- Keeps dust and splashing water out of a robot's hull, under a cover that is lifted for service.
- Datum: centre of the hull's flat top; x across, y along.
- Below: two side plates, edges at x ±137 to ±143. They are flat to y ±252, then slope down at 45° to y ±276. Between them, each end panel offers a lip along the last 10 mm of the slope.
- Two bars, 16 wide, lie flush with the top at y ±82.
- Above: a bent sheet cover, 289 wide, that follows the same line 1.25 higher.
- Metal spacers, 10 across and 1.25 high, stand at (±50, ±82).
- M3 screws: x ±140 at y 0, ±115, ±230 and 15 up each slope from its end; also x 0, ±70, 5.4 up each slope.
- 20 a year.

The seal has to fill a 1.25 mm gap along narrow edges and round two 45° bends, with screws only every 115 mm or so. Solid rubber would bow the cover between them. Closed-cell sponge, 2 mm thick, closes by 0.75 mm, or 37.5 %, under a light load.

It is one frame, laser-cut flat, that bends over the slopes by hand, so no corner has a joint. The side strips run from x 135 to 144.5. They overhang the 6 mm plate edge by 2 mm inside and 1.5 mm outside, so a small shift leaves the edge covered. The end strips are 10 mm wide, like the lips.

Two 16 mm strips support the cover on the bars. Their 10 mm holes let the spacers through, so whatever is bolted there clamps on metal. The screw holes are 3.4 mm.

CAD program (CadQuery, mm):

```python
"""Deck gasket, drawn free, 2 thick, about the middle of its 1.25 gap.

The hull's flat top, the brief's datum, lies at z = 156 here.
The deck is the cover above. Pans and floor bars are under the hull.
"""

import math
import cadquery as cq


def grid(x, y):
    return [(x, y), (-x, y), (-x, -y), (x, -y)]


INNER_X, PLATE = 137, 6
NOSE_Y, TOP_Z, BROW = 276, 156, 24
BEND_R, DECK_X = 3, 144.5
GASKET, SEAM_GAP = 2, 1.25  # sponge under deck and over pan, free and fitted
SEAM_X, DECK_YS, SLOPE_SCREW = INNER_X + PLATE / 2, (-230, -115, 0, 115, 230), 15  # screws of deck in the side plates
LIP_XS, LIP_SCREW = (-70, 0, 70), 5.4  # and in the end panels
BAR_W = 16
PAYLOAD_X = 50
TOP_BAR_Y = 82
PAYLOAD_POINTS, PAYLOAD_SPACER_D = grid(PAYLOAD_X, TOP_BAR_Y), 10  # places and diameter of the metal spacers on the bars
SCREW_HOLE_D = 3.4
GASKET_X, GASKET_END = INNER_X - 2, 10


def rim(gap, short=0):
    """The line that runs over the side plate's top, and down both slopes, at that gap."""
    corner = (NOSE_Y - BROW + gap * math.tan(math.radians(22.5)), TOP_Z + gap)
    end = (NOSE_Y + (gap - short) * math.sqrt(0.5), TOP_Z + (gap + short) * math.sqrt(0.5) - BROW)
    return [(-end[0], end[1]), (-corner[0], corner[1]), corner, end]


def band(thickness, half_width, short=0):
    """A sharp-cornered sheet along the rim, about the middle of the gap."""
    outside = rim(SEAM_GAP / 2 + thickness / 2, short)
    inside = rim(SEAM_GAP / 2 - thickness / 2, short)
    return cq.Workplane("YZ").polyline(outside + inside[::-1]).close().extrude(half_width, both=True)


# A frame round the hull's rim
gasket = (
    band(GASKET, DECK_X)
    .faces(">Z").edges("|X").fillet(BEND_R + GASKET)
    .faces("|Z").faces("<Z").edges("|X").fillet(BEND_R)
    .cut(band(2 * GASKET, GASKET_X, GASKET_END))
)

# with a strip on each cross member
strips = (
    cq.Workplane("XY", origin=(0, 0, TOP_Z + SEAM_GAP / 2))
    .pushPoints([(0, TOP_BAR_Y), (0, -TOP_BAR_Y)])
    .box(2 * GASKET_X, BAR_W, GASKET)
)
gasket = gasket.union(strips)

# Screws in the side plates' flat edges
top_screws = (
    cq.Workplane("XY", origin=(0, 0, TOP_Z + GASKET))
    .pushPoints([(x, y) for x in (-SEAM_X, SEAM_X) for y in DECK_YS])
    .circle(SCREW_HOLE_D / 2)
    .extrude(-2 * GASKET)
)

# Screws in a slope, measured up from its lower end
slope_screws = (
    cq.Workplane(cq.Plane(origin=(0, *rim(0)[-1]), xDir=(1, 0, 0), normal=(0, 1, 1)))
    .workplane(offset=GASKET)
    .pushPoints([(x, -SLOPE_SCREW) for x in (-SEAM_X, SEAM_X)] + [(x, -LIP_SCREW) for x in LIP_XS])
    .circle(SCREW_HOLE_D / 2)
    .extrude(-2 * GASKET)
)

spacers = (
    cq.Workplane("XY", origin=(0, 0, TOP_Z + SEAM_GAP / 2))
    .pushPoints(PAYLOAD_POINTS)
    .circle(PAYLOAD_SPACER_D / 2)
    .extrude(GASKET, both=True)
)

result = (
    gasket
    .cut(top_screws)
    .cut(slope_screws)
    .cut(slope_screws.rotate((0, 0, 0), (0, 0, 1), 180))
    .cut(spacers)
)
```
